Under an inspection drone hangs a box with a gauge, a pump and a gel bottle, open on one side. This part closes it. Datum: the opening's upper rear corner, on the closing plane.
- Opening's outer edge: 127 mm long, 62 mm high, corners 4 mm. Screw bosses for 2.9 mm screws lie 4.5 mm in from both edges at each corner.
- Bottle: rear face 54 mm ahead, mid-height 34 mm down, side 1.4 mm inside the plane. It must not slide back; a 2 mm foam pad, 40 x 20 mm and centred 86 mm ahead, presses it sideways.
- The bottle's neck leaves 63 mm ahead, 1 mm below the top edge, leaning 45° up and outward. It is 12 mm in diameter, with 1.5 mm foam tape round it.
- Full bottle: 85 g. Landings reach 2 g.
- Drizzle; opened for service; 60 a year.

The bottle's own force is tiny: 85 g at 2 g is 1.7 N. What shapes the lid is the bottle's neck, which crosses its upper edge. A slanted U-shaped notch 14 mm wide, open at the top, squeezes the foam tape on the neck and lets the lid come off sideways without disturbing the bottle.

The lid is a 4 mm plate, flush with the box and chamfered 0.8 mm round the outside. With 1.4 mm between it and the bottle, the 2 mm pad is squeezed by 0.6 mm if the plate stays flat. At about 15 kPa a pad of 40 x 20 mm then pushes with 12 N, and a 2 mm plate, held only by screws 118 mm apart, yields 0.36 mm per newton. It would bow out by some 0.5 mm, which nearly frees the pad and opens the joint to drizzle. At 4 mm the plate is eight times as stiff, for some 15 g more, but under that pad it would still bow by 0.3 mm. So the pad's designer is asked to cut it to 20 x 10 mm, about the same centre: that still presses with some 2.5 N, against the bottle's 1.7 N, and the bow falls to about 0.1 mm. A block 3.7 mm thick reaches 10 mm inward, 0.3 mm behind the bottle, and stops it sliding back.

Four 3.4 mm holes pass the screws. Their heads sink 2 mm into the plate, so that screws 9.5 mm long still reach 7.5 mm into the bosses. Sintered PA12, printed lying flat, gives plate, block and slanted notch in one step.

CAD program (build123d, mm):

```python
"""Box lid; x ahead, y outward, z up, with the datum corner at (30, 20, -32). The neck of the bottle, here called tank, lies in a notch of its upper edge"""

from build123d import *

WALL = 2
CLAMP_HIGH = 14
RAIL_THICK = 2
POST_HIGH = 16
BOX_X, BOX_HALF, BOX_HIGH = (30, 157), 22, 62
BOX_TOP = -CLAMP_HIGH - RAIL_THICK - POST_HIGH
LID_SCREWS = [(x, z) for x in (BOX_X[0] + 4.5, BOX_X[1] - 4.5) for z in (BOX_TOP - 4.5, BOX_TOP - BOX_HIGH + 4.5)]
BOX_MIDDLE = BOX_TOP - 34
LID_THICK = 4  # at 2 mm the foam pad would bow it out by 0.5 mm
LID_FACE = BOX_HALF - WALL + LID_THICK
HEAD_HOLE = 6.2
FILLER_X = 93
FILLER_Y = 11
FILLER_LEAN = 45
FILLER_LONG = 30
FILLER_HOLE = 14
TANK_X = 84
GAUGE_HALF = 24
NEST_PLAY = 0.3
CLEAR = {2: 2.4, 2.5: 2.9, 3: 3.4, 4: 4.5}
CUT = Mode.SUBTRACT
X, Y, Z = Vector(1, 0, 0), Vector(0, 1, 0), Vector(0, 0, 1)


def at(frame, *point):
    return (frame * Pos(*point)).position


def way(frame, direction):
    return at(frame, direction) - frame.position


def facing(point, direction):
    """A place whose z points that way."""
    return Plane(point, z_dir=direction).location


def outline(points):
    """A closed sketch through points; a third number rounds that corner."""
    area = sum(a[0] * b[1] - b[0] * a[1] for a, b in zip(points, [*points[1:], points[0]]))
    with BuildSketch() as sketch:
        Polygon(*[p[:2] for p in (points if area > 0 else points[::-1])], align=None)
        for p in points:
            if len(p) > 2 and p[2]:
                fillet(sketch.vertices().sort_by_distance((p[0], p[1], 0))[0], p[2])
    return sketch.sketch


def oblong(x0, x1, y0, y1, r=0):
    return outline([(x0, y0, r), (x1, y0, r), (x1, y1, r), (x0, y1, r)])


def slab(shape, low, high, plane=Plane.XY, mode=Mode.ADD):
    """Extrudes a sketch between two heights over a plane."""
    return extrude(plane.offset(low) * shape, high - low, dir=plane.z_dir, mode=mode)


def block(x0, x1, y0, y1, z0, z1, r=0, mode=Mode.ADD):
    return slab(oblong(min(x0, x1), max(x0, x1), min(y0, y1), max(y0, y1), r), z0, z1, mode=mode)


def pegs(points, along, d, length, mode=Mode.ADD):
    with Locations(*[facing(p, along) for p in points]):
        Cylinder(d / 2, length, align=(Align.CENTER, Align.CENTER, Align.MIN), mode=mode)


def holes(points, along, d, depth):
    pegs(points, along, d, depth, CUT)


def cradle(radius, top):
    """A U, open upward, round the bottle's neck."""
    with BuildSketch() as sketch:
        Circle(radius)
        with Locations((0, top / 2)):
            Rectangle(2 * radius, top)
    return sketch.sketch


def box_side(less=0):
    return oblong(BOX_X[0] + less, BOX_X[1] - less, BOX_TOP - BOX_HIGH + less, BOX_TOP - less, 4 - less)


FILLER = Plane((FILLER_X, FILLER_Y, BOX_MIDDLE + GAUGE_HALF), x_dir=X, z_dir=way(Rot(X=-FILLER_LEAN), Z)).location  # where the neck leaves the tank's top

with BuildPart() as lid:
    slab(box_side(), -LID_FACE, WALL - BOX_HALF, Plane.XZ)
    chamfer(lid.edges().group_by(Axis.Y)[-1], 0.8)
    block(TANK_X - 4, TANK_X - NEST_PLAY, BOX_HALF - 12, BOX_HALF - WALL, BOX_MIDDLE - 8, BOX_MIDDLE + 8)  # the tank's back stop
    holes([(x, BOX_HALF, z) for x, z in LID_SCREWS], -Y, CLEAR[3], WALL)
    holes([(x, LID_FACE, z) for x, z in LID_SCREWS], -Y, HEAD_HOLE, LID_FACE - BOX_HALF)  # sinks the screws' heads
    slab(cradle(FILLER_HOLE / 2, FILLER_HOLE), 0, FILLER_LONG, Plane(FILLER * Rot(Z=180)), CUT)

result = lid.part
```
